A three-pole 15 kV load-break switch opens and closes by a 70° turn of this shaft, two to a cabinet and 600 a year, which may stand still for years in damp air and must then turn freely. Along its axis from the middle pole, it runs in two 25 mm bronze bushes whose inner faces are at ±372 mm and outer ends at ±381, carries welded pairs of arms with 30.2 mm bores at 0 and ±260 and a buffer arm at 348, and at the drive end turns an 8 mm disc and a 2 mm indicator plate from 382 to 392, both with 21 mm square bores, then guides a free-turning crank of 20 mm bore to 417.5 and a lever's hub from 418 to 428. The crank bears on it with up to 1.73 kN, strikes the disc with about 8 J and drives on with 42 N m, which rises to 61 N m on the way, and the buffers stop up to 45 J within 7°.

Stopping loads this shaft more than driving does. If all 45 J reach the buffers from the drive end, the mean torque over 7° is 45 J / 0.122 = 368 N m, or 121 MPa of shear in the 25 mm journal, with more in the square and at the peak. I therefore take quenched and tempered 42CrMo4, preheated when the arms are welded on.

The bar is turned in steps of 30, 25 and 20 mm, so bush, disc, indicator, crank and lever all slide on from the drive end. The 30 mm part is 743.6 mm long between bushes 744 mm apart, which leaves 0.2 mm of end play at each side. The journals are 0.08 mm under the bores.

A 21 mm square, milled over 10 mm, turns the disc and the indicator without a key or pin to work loose under the blows. The round left behind it is the disc's shoulder, 1 mm clear of the bush.

Zinc plating protects the shaft with its arms.

The part in OpenSCAD (millimetres):

```openscad
// Switch shaft. z runs toward the drive from the middle pole.

$fn = 96;

ROD_CHAMFER = 1;  // chamfer
JOURNAL_PLAY = 0.08;
END_PLAY = 0.2;
BAY_X = 395;
SHAFT_D = 30;
JOURNAL_D = 25;
STUB_D = 20;
FRAME_HALF = 375;
DISC_X = 777;
DISC_T = 8;
LEVER_X = 813;
STUB_IN = 10;
FLAG_T = 2;
eps = 0.01;

// What two flats take off a round.
module flats(across) {
    for (side = [-1, 1])
        translate([side * (across / 2 + 5), 0])
            square([10, 40], center = true);
}

BUSH_FLANGE = 3;
DISC_FLATS = 21;
SHAFT_SHOULDER = FRAME_HALF - BUSH_FLANGE - END_PLAY;

shoulder = SHAFT_SHOULDER;
disc = DISC_X - BAY_X;
end = LEVER_X + STUB_IN - BAY_X;
idle_l = 12;
step = disc + DISC_T + FLAG_T;
r = SHAFT_D / 2;
journal = (JOURNAL_D - JOURNAL_PLAY) / 2;
stub = (STUB_D - JOURNAL_PLAY) / 2;

difference() {
    rotate_extrude()
        polygon([
            [0, -shoulder - idle_l],
            [journal - ROD_CHAMFER, -shoulder - idle_l],
            [journal, -shoulder - idle_l + ROD_CHAMFER],
            [journal, -shoulder],
            [r, -shoulder],
            [r, shoulder],
            [journal, shoulder],
            [journal, step],
            [stub, step],
            [stub, end - ROD_CHAMFER],
            [stub - ROD_CHAMFER, end],
            [0, end]
        ]);

    for (turn = [0, 90])
        translate([0, 0, disc])
            rotate([0, 0, turn])
                linear_extrude(step - disc + eps)
                    flats(DISC_FLATS);
}
```
